An aileron servo lies in the right wing of a drone behind an opening in the lower skin, and its arm and pushrod stick out below; they need a removable, smooth cover that keeps grass off them. From the hinge line, with X aft and Y outboard from the horn, the opening runs from X -74.4 to -19.6 and Y -43.4 to 15.4 with 4.4 mm corners, in a 0.95 mm skin that lies 14 mm below the hinge line at the front and 10.8 mm at the rear, and screws of 2.2 mm enter a ledge behind it at X -70 and -24, Y -39 and 11. The arm turns about X -54 and the horn about X 0, both by ±20°, with ends reaching 19 mm down, and the 2 mm rod between them runs at Y 5.4, 16 mm down; the aileron, and its horn with it, can float 1.1 mm either way along Y; 100 covers a year.

Two shapes are joined here: a lid that continues the wing's surface, and a narrow fairing over the linkage.

The lid is 54 x 58 mm, 0.4 mm clear of the opening all round, and 1 mm thick, so it lies flush with the skin on its ledge. Four 2.5 mm holes take the screws.

The fairing is 16 mm wide at the arm and reaches 21 mm below the hinge line. With a 0.9 mm wall it leaves about 0.7 mm beside the rod there and 1.3 mm under the arm's end at neutral, where the arm hangs lowest. Kept straight, it would hold that 0.7 mm only while the aileron stands in the middle of its float: 1.1 mm outboard at the horn is 1.1 x 46.5 / 54 = 0.95 mm at the fairing's rear end, and the rod would rub the wall there, 0.25 mm short of room. So the fairing flares evenly from 16 mm wide at X -57 to 17.5 mm at X -7.5, which leaves the rod 0.5 mm at full float, or 0.4 mm when the arm is swung fully forward as well, and still clears the screw heads by 0.4 mm. Its front closes in a taper. The rear is open at X -7.5, because the horn has to swing there. Between the lid and that end it passes over the wing skin with a 0.2 mm gap, so it doesn't scrape the paint.

Sintered PA12 suits this thin, double-curved piece at 100 a year without a mould, and it is painted like the wing.

The model, in build123d:

```python
"""Right inner servo cover."""

import math
from functools import cache
from build123d import *

HANDS = (-1, 1)
WING_Z = 210                        # chord plane
WING_FOIL = (0.15, 0.02)            # thickness and camber
EDGE = 0.6                          # half of a trailing edge
WING_SKIN = 0.95
BOND = 0.08                         # glue line
WING_ROOT, WING_END = (732, 362, 674), (2020, 584, 720)
AILERON_LINK_Y = (1498, 1775)
HINGE_CHORD = 0.72
LIP_X = -4.5
LINK = 54
ARM = 16
FAIRING_HALF = 8
FAIRING_FLARE = 0.75                # on each side at the open end, as the aileron's float swings the rod
COVER_X, COVER_Y = (-74, -20), (-15, 43)
COVER_SCREWS = [(x, y) for x in (-70, -24) for y in (-11, 39)]


def between(a, b, at):
    """The row at any station on the straight line through two rows."""
    return [u + (v - u) * (at - a[0]) / (b[0] - a[0]) for u, v in zip(a[1:], b[1:])]


def foil(s, face, thickness, camber):
    """Height of a four-digit aerofoil off its chord, at the share s of it."""
    half = 5 * thickness * (0.2969 * s ** 0.5 - 0.126 * s - 0.3516 * s ** 2 + 0.2843 * s ** 3 - 0.1036 * s ** 4)
    return half + face * camber * 5.5 * s * (1 - s) * (1 - 0.6 * s)


def wing(s, y, face):
    """Surface of the right outer wing."""
    nose, end = between(WING_ROOT, WING_END, y)
    return Vector(nose + s * (end - nose), y, WING_Z + face * ((end - nose) * foil(s, face, *WING_FOIL) + EDGE * s * s))


def under(form, turn, y, face, depth, relief=0.0):
    """The point at a depth under a surface; turn runs from 0 at the nose to 1 at the trailing edge."""
    def at(t, station):
        t = min(max(t, 0), 1)
        return form(0.46 * (1 - math.cos(math.pi * t)) + 0.08 * t * t, station, face)

    normal = (at(turn + 0.001, y) - at(turn - 0.001, y)).cross(at(turn, y + 0.5) - at(turn, y - 0.5)).normalized() * face
    depth += relief * min(max(0.97 - abs(normal.Z), 0) * 4, 1)
    return at(turn, y) - Vector(normal.X, 0, normal.Z) * depth / (1 - normal.Y ** 2)


@cache
def contour(form, y, face, depth=0.0, rim=0.0, relief=0.0):
    """Points of one face of a section at a depth under the surface, as far as it stands rim off the seam."""
    if y < 0:
        return [Vector(p.X, y, p.Z) for p in contour(form, -y, face, depth, rim, relief)]
    seam, ends = form(0, y, face).Z, []
    for out in (0, 1):
        inside = 0.5
        for _ in range(20):
            mid = (out + inside) / 2
            out, inside = (out, mid) if face * (under(form, mid, y, face, depth, relief).Z - seam) > rim else (mid, inside)
        ends.append(out)
    return [under(form, ends[0] + (ends[1] - ends[0]) * k / 24, y, face, depth, relief) for k in range(25)]


def spot(form, x, y, face, depth=0.0):
    """The plane that touches a surface over (x, y), looking outward."""
    def at(u, v):
        nose, end = form(0, v, face).X, form(1, v, face).X
        return form((u - nose) / (end - nose), v, face)

    along = at(x + 0.5, y) - at(x - 0.5, y)
    return Plane(at(x, y), along, along.cross(at(x, y + 0.5) - at(x, y - 0.5)) * face).offset(-depth)


def curve(points):
    return Edge.make_spline(points, parameters=list(range(len(points))))


def lines(*points):
    return [Edge.make_line(a, b) for a, b in zip(points, points[1:])]


def full_section(form, y, depth=0.0, relief=0.0):
    upper, lower = (contour(form, y, face, depth, 0.6 if depth > 0 else BOND, relief) for face in (1, -1))
    return Wire([curve(upper), *lines(upper[-1], lower[-1]), curve(lower[::-1]), *lines(lower[0], upper[0])])


def panel(form, y0, y1, depth=0.0, relief=0.0):
    """A stretch of wing or tail, solid up to a depth under its surface."""
    return Solid.make_loft([full_section(form, y, depth, relief) for y in (y0, y1)], True)


def patch(xs, ys, radius=0.0):
    """A rectangle between two x and two y."""
    with BuildSketch() as outline:
        with Locations((sum(xs) / 2, sum(ys) / 2)):
            Rectangle(abs(xs[1] - xs[0]), abs(ys[1] - ys[0]))
        if radius:
            fillet(outline.vertices(), radius)
    return outline.sketch


def block(xs, ys, zs):
    return Solid.make_box(*(abs(b - a) for a, b in (xs, ys, zs)), Plane((min(xs), min(ys), min(zs))))


def wider(span, by):
    return span[0] - by, span[1] + by


def arch(foot, crown, half, radius, draft=0):
    """A closed section across Y, 2 x half wide at its foot (x, z), with rounded corners at its crown (x, z)."""
    rise, lean = Vector(crown[0] - foot[0], 0, crown[1] - foot[1]), math.radians(draft)
    high = rise.length - radius
    wide = half - high * math.tan(lean) - radius / math.cos(lean)
    side = [(half, 0), *((wide + radius * math.cos(t), high + radius * math.sin(t)) for t in (lean, lean / 2 + math.pi / 4, math.pi / 2))]
    a, b = ([Vector(foot[0], hand * y, foot[1]) + rise.normalized() * v for y, v in side] for hand in HANDS)
    return Wire([*lines(a[0], a[1]), Edge.make_three_point_arc(*a[1:]), *lines(a[3], b[3]),
                 Edge.make_three_point_arc(*b[:0:-1]), *lines(b[1], b[0], a[0])])


def camber(form, s, y):
    return (form(s, y, 1) + form(s, y, -1)) / 2


def hinge(form, y):
    """Y along the hinge line, X aft."""
    along = camber(form, HINGE_CHORD, y + 1) - camber(form, HINGE_CHORD, y)
    aft = along.cross(Vector(0, 0, 1))
    return Plane(camber(form, HINGE_CHORD, y), aft, aft.cross(along))


def about_hinge(form, y, depth=0.0):
    return hinge(form, y).to_local_coords(panel(form, y - 70, y + 70, depth))


def cover_outline(toward, grow=0.0):
    return patch(wider(COVER_X, grow), [toward * y for y in wider(COVER_Y, grow)], 4 + grow)


def servo_cover_seats(form, y, toward, depth=0.0):
    """Planes of a servo cover's screws, on the wing or tail panel."""
    points = [hinge(form, y).from_local_coords((u, toward * v)) for u, v in COVER_SCREWS]
    return [spot(form, p.X, p.Y, -1, depth) for p in points]


@cache
def servo_cover(form, y, toward):
    """A flush lid with the fairing over the arm and pushrod."""
    def blister(wall):
        rows = ((COVER_X[0] + 1 + 2 * wall, 3.5, 8), (-LINK - 12 + wall, FAIRING_HALF - 1, ARM + 3),
                (-LINK - 3, FAIRING_HALF, ARM + 5), (LIP_X - 3 + wall, FAIRING_HALF + FAIRING_FLARE, ARM + 5))
        return Solid.make_loft([arch((x, wall), (x, wall - deep), half - wall, half / 2 - wall) for x, half, deep in rows], True)

    with BuildPart() as lid:
        extrude(cover_outline(toward), amount=-25)
        add(about_hinge(form, y), mode=Mode.INTERSECT)
    with BuildPart() as cover:
        add(blister(0))
        add(about_hinge(form, y, -0.2) & block((COVER_X[1] - 0.5, 0), (-10, 10), (-25, 5)), mode=Mode.SUBTRACT)
        add(lid.part)
        add(about_hinge(form, y, WING_SKIN + 0.05), mode=Mode.SUBTRACT)
        add(blister(0.9), mode=Mode.SUBTRACT)
        with Locations(*(hinge(form, y).location.inverse() * p.location for p in servo_cover_seats(form, y, toward))):
            Cylinder(1.25, 4, mode=Mode.SUBTRACT)
    return cover.part


result = servo_cover(wing, AILERON_LINK_Y[0], -1)
```
